Pump, radiator and a drag chain's end travel behind a router's carriage and need a common support.

- Datum: carriage rear face, its midline, and the top of the beam that passes below.
- The carriage has M5 threads ±45 mm across, 33 mm up.
- All units stand 11 mm up. Pump: M4 screws 48 mm right, 17 and 127 mm back. Radiator: M4 threads in its feet, 57 mm left and 23 mm right, 118.5 mm back. Chain end: M4 screws 55 mm right, 145 and 193 mm back.
- A conduit gland with M25 thread points left, 65 mm left, 30 mm back and 53 mm up. It must stay put when the cover comes off.
- The cover is 134 mm wide inside.
- Load: 2.5 kg in all, taken at the chain end, with constant starts and stops.
- 300 a year.

One folded sheet can be shelf, bracket and gland holder together. It is S235, 5 mm thick, laser-cut, bent and powder coated.

The thickness serves two ends. It gives seven turns of M4 thread, so pump and chain screw in from above and need no nuts over the beam. It also keeps the shelf stiff: 25 N at 170 mm is 4.2 N m, or about 8 N/mm² at the bend. The underside clears the beam by 6 mm.

A 38 mm flange turns up against the carriage and takes the two M5 screws. The shelf is 130 mm wide, to fit inside the cover, and 200 mm long, to reach past the last chain screw. At the left a 34 mm wide tab rises 65 mm with a 25.4 mm hole for the gland. Relief cuts 3 mm wide on either side let it bend without tearing the shelf.

The model, in build123d:

```python
"""Cooler shelf. A flange for the carriage, and at the left a tab for the conduit's gland.

The origin is on the carriage's rear face and midline, at the shelf's underside, 6 mm above the beam.
"""

from collections import namedtuple
from build123d import *

HEAD_X = 181
Guide = namedtuple("Guide", "rail_w rail_h screw recess width length body height gap across along thread nipple")
HG15 = Guide(15, 15, 4, (7.5, 5.3), 34, 61.4, 39.4, 28, 4.3, 26, 26, 5, (5, 5, 20))
BEAM_Y = 825
RAIL_SEAT = 2
GLAND_Y = 829
GLAND_Z = 569
GLAND_D = 25
SHELF_Z, SHELF_T, SHELF_W, SHELF_L, SHELF_H, GLAND_TAB, RELIEF = 522, 5, 130, 200, 38, (34, 65), 3
RADIATOR_SIZE = (94, 45, 126)
CORE_Z = 68
PORTS_Z = 127
PORTS_PITCH = 26
FAN_T = 38
FAN_BOLTS = 82.5
Chain = namedtuple("Chain", "width height bore_w bore_h")
X_CHAIN = Chain(36, 31, 30, 27)
CHAIN_END_L = 20
X_CHAIN_Y = 968
TRAY_T = 2
X_TRAY_Z = 378
PITCH = {3: 0.5, 4: 0.7, 5: 0.8, 6: 1, 8: 1.25, 12: 1.75, 16: 1.5}
CLEARANCE = {3: 3.4, 4: 4.5, 5: 5.5, 6: 6.6, 8: 9}
CAP_HEAD = {3: 5.5, 4: 7, 5: 8.5, 6: 10, 8: 13}
RIGHT, LEFT, BACK, FRONT, UP, DOWN = (1, 0, 0), (-1, 0, 0), (0, 1, 0), (0, -1, 0), (0, 0, 1), (0, 0, -1)
SIDES = (-1, 1)


def place(origin, x_dir, z_dir):
    return Plane(origin, x_dir=x_dir, z_dir=z_dir).location


def spaced(count, pitch):
    return [(k - (count - 1) / 2) * pitch for k in range(count)]


def corners(width, height):
    return [(a * width / 2, b * height / 2) for a in SIDES for b in SIDES]


CARRIAGE_Y = BEAM_Y + RAIL_SEAT - HG15.height
SHELF = Pos(HEAD_X, CARRIAGE_Y, SHELF_Z)
PUMP, RADIATOR = SHELF * Pos(48, 72, SHELF_T), SHELF * Pos(-17, 110.5, SHELF_T)
FAN = RADIATOR * place((0, -RADIATOR_SIZE[1] / 2, CORE_Z), RIGHT, FRONT)
GUARD, RADIATOR_OUTLET = (RADIATOR * place((x, -RADIATOR_SIZE[1] / 2, PORTS_Z), RIGHT, FRONT) for x in spaced(2, PORTS_PITCH))
GLAND = place((HEAD_X - SHELF_W / 2, GLAND_Y, GLAND_Z), BACK, LEFT)
X_CHAIN_ENDS = [Pos(20, X_CHAIN_Y, X_TRAY_Z + TRAY_T), Pos(HEAD_X + (SHELF_W - CHAIN_END_L) / 2, X_CHAIN_Y, SHELF_Z + SHELF_T)]
Holes = namedtuple("Holes", "at way d depth kind blind recess cone fine", defaults=("plain", False, None, 0, 0))


def clear(m, depth, at, way, sunk=0):
    """Clearance holes for a screw, counterbored if its head is sunk."""
    return Holes(at, way, CLEARANCE[m], depth, recess=(CAP_HEAD[m] + 1, sunk) if sunk else None)


def tapped(m, depth, at, way, blind=True, fine=0):
    return Holes(at, way, m, depth, "tapped", blind, fine=fine)


def thread_pitch(holes):
    return holes.fine or PITCH[holes.d]


def facing(holes, places, onto, ahead=0):
    """Mouths and way, in the piece at onto, of holes in line with those of the pieces at places."""
    spots = [onto.inverse() * p * Plane(Vector(at) + Vector(holes.way) * ahead, z_dir=holes.way).location for p in places for at in holes.at]
    return [tuple(round(v, 3) for v in s.position) for s in spots], tuple(round(v) for v in Plane(spots[0]).z_dir)


def beneath(holes, places, onto):
    """Where screws that pass these holes enter the next piece."""
    return facing(holes, places, onto, holes.depth)


def passing(holes, places, onto, thickness, sunk=0):
    """Clearance holes for the screws that go into these tapped ones."""
    return clear(holes.d, thickness, *facing(holes, places, onto, -thickness), sunk)


def seats(holes, places=(Location(),), raised=0):
    """The place of the screw in each hole."""
    sunk = (holes.recess[1] if holes.recess else 0) - raised
    return [p * Plane(Vector(at) + Vector(holes.way) * sunk, z_dir=-Vector(holes.way)).location for p in places for at in holes.at]


def pilot(holes):
    """Diameter and full depth of the drill."""
    if holes.kind == "tapped":
        return round(holes.d - thread_pitch(holes) + 0.01, 1), holes.depth + 3 * thread_pitch(holes) * holes.blind
    if holes.kind == "reamed":
        return round(holes.d - 0.2, 1), holes.depth + 0.55 * holes.blind
    return holes.d, holes.depth


def chain_end_holes(chain):
    return clear(4, 4, [(0, s * (chain.width / 2 + 6), 4) for s in SIDES], DOWN)


STUD = clear(4, 0, [(0, 0, 0)], DOWN)
PUMP_HOLES = clear(4, 4, [(0, y, 4) for y in spaced(2, 110)], DOWN)
FAN_HOLES = clear(4, FAN_T, [(x, y, FAN_T) for x, y in corners(FAN_BOLTS, FAN_BOLTS)], DOWN)
RADIATOR_TAPS = [tapped(4, 9, [(x, 8, 0) for x in spaced(2, 80)], UP), tapped(4, 9, *beneath(FAN_HOLES, [FAN], RADIATOR)), tapped(12, 9, *facing(STUD, [GUARD], RADIATOR), fine=1.5)]
SHELF_HOLES = clear(5, SHELF_T, [(x, SHELF_T, 27) for x in spaced(2, 90)], FRONT)
SHELF_TAPS = tapped(4, SHELF_T, [at for holes, p in ((PUMP_HOLES, PUMP), (chain_end_holes(X_CHAIN), X_CHAIN_ENDS[1])) for at in beneath(holes, [p], SHELF)[0]], DOWN, blind=False)
RADIATOR_BOLTS = passing(RADIATOR_TAPS[0], [RADIATOR], SHELF, SHELF_T)
GLAND_HOLE = Holes(*facing(STUD, [GLAND], SHELF), GLAND_D + 0.4, SHELF_T)


def slab(x0, x1, y0, y1, z0, z1, mode=Mode.ADD):
    with Locations(((x0 + x1) / 2, (y0 + y1) / 2, (z0 + z1) / 2)):
        Box(abs(x1 - x0), abs(y1 - y0), abs(z1 - z0), mode=mode)


def disc(d, z0, z1, at=(0, 0), mode=Mode.ADD):
    with Locations((*at, (z0 + z1) / 2)):
        Cylinder(d / 2, abs(z1 - z0), mode=mode)


def patch(x0, x1, y0, y1, mode=Mode.ADD):
    with Locations(((x0 + x1) / 2, (y0 + y1) / 2)):
        Rectangle(abs(x1 - x0), abs(y1 - y0), mode=mode)


def turned(*points, mode=Mode.ADD):
    """A revolve about z through (diameter, z) points."""
    with BuildSketch(Plane.XZ) as half:
        Polygon(*[(d / 2, z) for d, z in points], align=None)
    revolve(half.sketch, Axis.Z, mode=mode)


def drill(*patterns):
    for holes in patterns:
        d, depth = pilot(holes)
        with BuildPart() as tool:
            if holes.d:
                disc(holes.d, -holes.depth, 0)
            if holes.blind:
                turned((0, 0), (d, 0), (d, -depth), (0, -depth - 0.3 * d))
            if holes.recess:
                disc(holes.recess[0], -holes.recess[1], 0)
            if holes.cone:
                turned((0, 0), (holes.cone, 0), (holes.d, (holes.d - holes.cone) / 2), (0, (holes.d - holes.cone) / 2))
        with Locations(*seats(holes._replace(recess=None))):
            add(tool.part, mode=Mode.SUBTRACT)


def folded(plane, width, legs, t, r):
    """The section of a sheet with its base on y = 0 and a leg bent up at either side (0: none)."""
    with BuildSketch(plane) as section:
        patch(-width / 2, width / 2, 0, t)
        for s, leg in zip(SIDES, legs):
            if leg:
                patch(s * width / 2, s * (width / 2 - t), 0, leg)
                fillet(section.vertices().sort_by_distance((s * (width / 2 - t), t, 0))[0], r)
                fillet(section.vertices().sort_by_distance((s * width / 2, 0, 0))[0], r + t)
    return section.sketch


width, height = GLAND_TAB
middle = GLAND_Y - CARRIAGE_Y
with BuildPart() as shelf:
    extrude(folded(Plane.YZ.shift_origin((0, SHELF_L / 2, 0)), SHELF_L, (SHELF_H, 0), SHELF_T, SHELF_T), SHELF_W / 2, both=True)
    slab(-SHELF_W / 2, 2 * SHELF_T + 1 - SHELF_W / 2, middle - width / 2 - RELIEF, middle + width / 2 + RELIEF, 0, SHELF_T, Mode.SUBTRACT)
    extrude(folded(Plane.XZ.offset(-middle), SHELF_W, (height, 0), SHELF_T, SHELF_T), width / 2, both=True)
    drill(SHELF_HOLES, SHELF_TAPS, RADIATOR_BOLTS, GLAND_HOLE)

result = shelf.part
```
